This rocking piece turns each press of a light switch into a throw to the other side, and 200,000 are needed a year. Taking its axle as datum, it turns 22° each way between two bearing cheeks 3.2 mm apart, 1.3 mm thick and 4.6 mm wide, with 1.8 mm bores, which end 2.8 mm behind the axle; two stops, which end 2.18 mm in front of the axle and stand from 4.1 mm off centre outward, must halt it there; in front, a finger with a nose of 0.5 mm radius hangs from a point 20.9 mm away, 17.6 mm long, comes straight in by up to 4.5 mm with up to 7 N, and must always be led to the raised side. Behind, it carries one end of a coil spring, 3.7 mm inside and pushing with 2 to 3.5 N, whose other end stands on a contact bar 6.5 mm from the bar's pivot; that pivot lies 3.8 mm behind the axle, the bar tilts 18° each way, and it must be thrown before the tumbler is 10° past centre, close to a 10 A arc.

The finger comes in straight, so the top is a ridge with a notch on each side. The flanks slope at 54°. With the tumbler tilted 22°, the one that leads to the raised notch still slopes at 32°, enough for a greased nose to slide down. The notches hold the nose 2.8 mm off centre. Outside them the piece ends 5 mm off centre, where its front corners meet the stops at 22°.

Behind the axle an arm 5.6 mm long carries the spring. Its end crosses the bar's plane 5.9° past centre, inside the 10° allowed.

The spring's end coil rocks on the arm's edge, which is 4.8 mm wide and rounded to 0.2 mm. The edge is a wedge of 46°: at rest the coil's face comes to 27° from the arm's centre line, and the wedge's half angle of 23° clears it. A 3.5 mm ball inside the coil keeps it in place.

Stub axles of 1.6 mm stand out 0.85 mm a side, short enough to snap in. Flame-retardant polyamide suits the place near the arc; it is moulded along the axles.

The part in FreeCAD (millimetres):

```python
"""Tumbler."""

from math import asin, atan2, cos, degrees, hypot, radians, sin, tan

import FreeCAD as App
import Part
from FreeCAD import Vector

SEAT_PLAY = 0.1
NOSE_R = 0.5
AXLE_Z, AXLE_D, AXLE_L, THROW = -9.5, 1.6, 4.7, 22
RIDGE_Z, RIDGE_R, NOTCH_X, NOTCH_Z, HORN = 2.3, 0.3, 2.8, -0.2, 1  # the notch is placed by the nose's centre
TUMBLER_L, TUMBLER_T, BELLY_Z, ARM_L, EDGE_W, EDGE_R, EDGE_ANGLE = 10, 3, -2.3, 5.6, 4.8, 0.2, 46
SNAP_SPRING = {"wire": 0.35, "outer": 4.4, "active_coils": 4, "free_length": 10.4}
SPRING_BORE = SNAP_SPRING["outer"] - 2 * SNAP_SPRING["wire"]
FLANK = atan2(RIDGE_Z - NOTCH_Z, NOTCH_X) + asin((RIDGE_R + NOSE_R) / hypot(RIDGE_Z - NOTCH_Z, NOTCH_X))
HORN_Z = NOTCH_Z - NOSE_R / cos(FLANK) + HORN * tan(FLANK)
PIVOT_Z = -13.3
TILT = 18
SEAT_DROP = 6.5


def turned(x, z, angle):
    """A point of a piece that is tilted about y."""
    a = radians(angle)
    return Vector(x * cos(a) + z * sin(a), 0, z * cos(a) - x * sin(a))


SPRING_FOOT = Vector(0, 0, PIVOT_Z) + turned(0, -SEAT_DROP, TILT)
SPRING_WAY = Vector(0, 0, AXLE_Z) + turned(0, -ARM_L, -THROW) - SPRING_FOOT
LEAN = degrees(atan2(SPRING_WAY.x, SPRING_WAY.z))
SNAP_SPRING["fitted_length"] = SPRING_WAY.Length

wedge = radians(EDGE_ANGLE / 2)
point = ARM_L + EDGE_R / sin(wedge) - EDGE_R / cos(radians(THROW + LEAN))
ridge, notch = RIDGE_Z + RIDGE_R / cos(FLANK), NOTCH_Z - NOSE_R / cos(FLANK)

# A ridge between two notches, greased at assembly, and below them the arm
half = [
    (0, -point),
    ((point + BELLY_Z) * tan(wedge), BELLY_Z),
    (NOTCH_X + HORN, BELLY_Z),
    (TUMBLER_L / 2, notch),
    (TUMBLER_L / 2, HORN_Z),
    (NOTCH_X + HORN, HORN_Z),
    (NOTCH_X, notch),
    (0, ridge),
]
outline = half + [(-x, z) for x, z in reversed(half[1:-1])] + half[:1]
profile = Part.Face(Part.makePolygon([Vector(x, 0, z) for x, z in outline]))


def bar(width):
    """The profile at a width along y, with its ridge and its lower edge rounded."""
    solid = profile.translated(Vector(0, -width / 2, 0)).extrude(Vector(0, width, 0))
    for side, radius in ((1, RIDGE_R), (-1, EDGE_R)):
        edges = [e for e in solid.Edges if all(abs(v.X) < 1e-6 and side * v.Z > 0 for v in e.Vertexes)]
        solid = solid.makeFillet(radius, edges)
    return solid


tumbler = bar(TUMBLER_T)

# The spring's end coil rocks on the arm's widened edge; a ball inside the coil keeps it there
edge = bar(EDGE_W).common(
    Part.makeBox(EDGE_W, 2 * EDGE_W, SPRING_BORE, Vector(-EDGE_W / 2, -EDGE_W, -ARM_L - SPRING_BORE / 2))
)
ball = Part.makeSphere(SPRING_BORE / 2 - SEAT_PLAY, Vector(0, 0, -ARM_L))
axle = Part.makeCylinder(AXLE_D / 2, AXLE_L, Vector(0, -AXLE_L / 2, 0), Vector(0, 1, 0))

result = tumbler.fuse(edge).removeSplitter().fuse(ball).fuse(axle).removeSplitter()
Part.show(result)
```
